- Two of these pins line up a load port's door with a wafer pod's door. Each also feeds vacuum to the suction cup around it.
- Datum: the port door's front plane and the pin's axis. The axes lie 70 mm beside and 105 mm above or below the door's centre, at opposite corners.
- Pod's door (SEMI E62): takes a nose 9 mm in diameter that reaches 11 mm ahead of the plane. It weighs 1.5 kg; assume that one pin carries it all.
- Port door: aluminium, solid from 7 to 17 mm behind the plane, and free to be machined. It is reached from the front.
- Cup: its 2 mm web lies on the floor at 7 mm, has a 13 mm hole and needs 0.3 mm of squeeze. Inside, the cup is 24 mm wide at the web and widens forward.
- Hose fitting: male M5, 4 mm long, entering from behind. It stands 17.3 mm high, and a panel closes the door at 40 mm.
- Clean room, diluted alcohol.
- 600 a year.

One turned piece does three jobs here: it locates the pod's door, clamps the cup and carries the vacuum.

The 9 mm nose has a 3 mm radius at its tip to lead it into the pod's door. A load of 15 N at the tip gives 15 N x 12.5 mm = 0.19 N m at the cross hole, so the standard sets the diameter, not strength.

A thread alone would centre the nose poorly. A 12.98 mm pilot therefore sits in a 13 mm bore, and an M10 x 1 thread behind it pulls its shoulder down at 10 mm depth. That stop also fixes the collar 1.7 mm above the floor, so the cup's web is squeezed by 0.3 mm however hard the pin is tightened. The collar is a hexagon, 17 mm across flats, for a socket from the front.

Vacuum enters by an M5 thread at the back and runs up a 4.2 mm bore. It leaves through a 2 mm cross hole 1.5 mm behind the front plane, inside the cup. The nose ahead stays solid.

Stainless 303 turns and threads easily and, passivated, withstands the alcohol.

The model, in OpenSCAD:

```openscad
// Registration pin. SEMI E62 pin. Tightened by its hexagon collar, the pilot bottoms in its seat with the cup's web squeezed by a set amount.
// Vacuum comes up its middle and out through the cross hole.

$fn = 96;
eps = 0.01;

REG_PIN_D = 9;
REG_PIN_PROUD = 11;
DOOR_FLOOR = 7;
DOOR_BOSS = 17;
REG_THREAD = 10;
REG_END = DOOR_BOSS + 2;
REG_PORT_DEPTH = 6;
REG_VENT = 2;
REG_VENT_AT = 1.5;
REG_PILOT = 13;
REG_SHOULDER = DOOR_FLOOR + 3;
REG_FLATS = 17;
REG_COLLAR_AT = 3;
REG_RELIEF = 1.5;
CUP_WEB = 2;
CUP_SQUEEZE = 0.3;
PITCH = 0.8;  // M5
REG_TIP = 3;  // radius of the pin's rounded end

r = REG_PIN_D / 2;
pilot = REG_PILOT / 2 - 0.01;
crest = REG_THREAD / 2;
seat = DOOR_FLOOR - CUP_WEB + CUP_SQUEEZE;
root = crest - 0.7;
start = REG_SHOULDER + REG_RELIEF;

module turned_body() {
    rotate_extrude()
        polygon(concat(
            [[0, -REG_PIN_PROUD]],
            [for (a = [-90 : 3.75 : 0])
                [r - REG_TIP + REG_TIP * cos(a), -REG_PIN_PROUD + REG_TIP + REG_TIP * sin(a)]],
            [
                // the pilot starts just inside the collar
                [r, seat - eps], [pilot, seat - eps],
                [pilot, REG_SHOULDER], [root, REG_SHOULDER],
                [root, start], [crest, start],
                [crest, REG_END - 0.7], [root, REG_END], [0, REG_END]
            ]
        ));
}

module collar() {
    translate([0, 0, REG_COLLAR_AT])
        rotate([0, 0, 30])
            cylinder(d = REG_FLATS / cos(30), h = seat - REG_COLLAR_AT, $fn = 6);
}

difference() {
    union() {
        turned_body();
        collar();
    }

    // tapped M5
    translate([0, 0, REG_END - REG_PORT_DEPTH])
        cylinder(d = 5, h = REG_PORT_DEPTH + eps);
    cylinder(d = 5 - PITCH, h = REG_END + eps);

    // cross hole
    translate([-r - 1, 0, REG_VENT_AT])
        rotate([0, 90, 0])
            cylinder(d = REG_VENT, h = REG_PIN_D + 2);
}
```
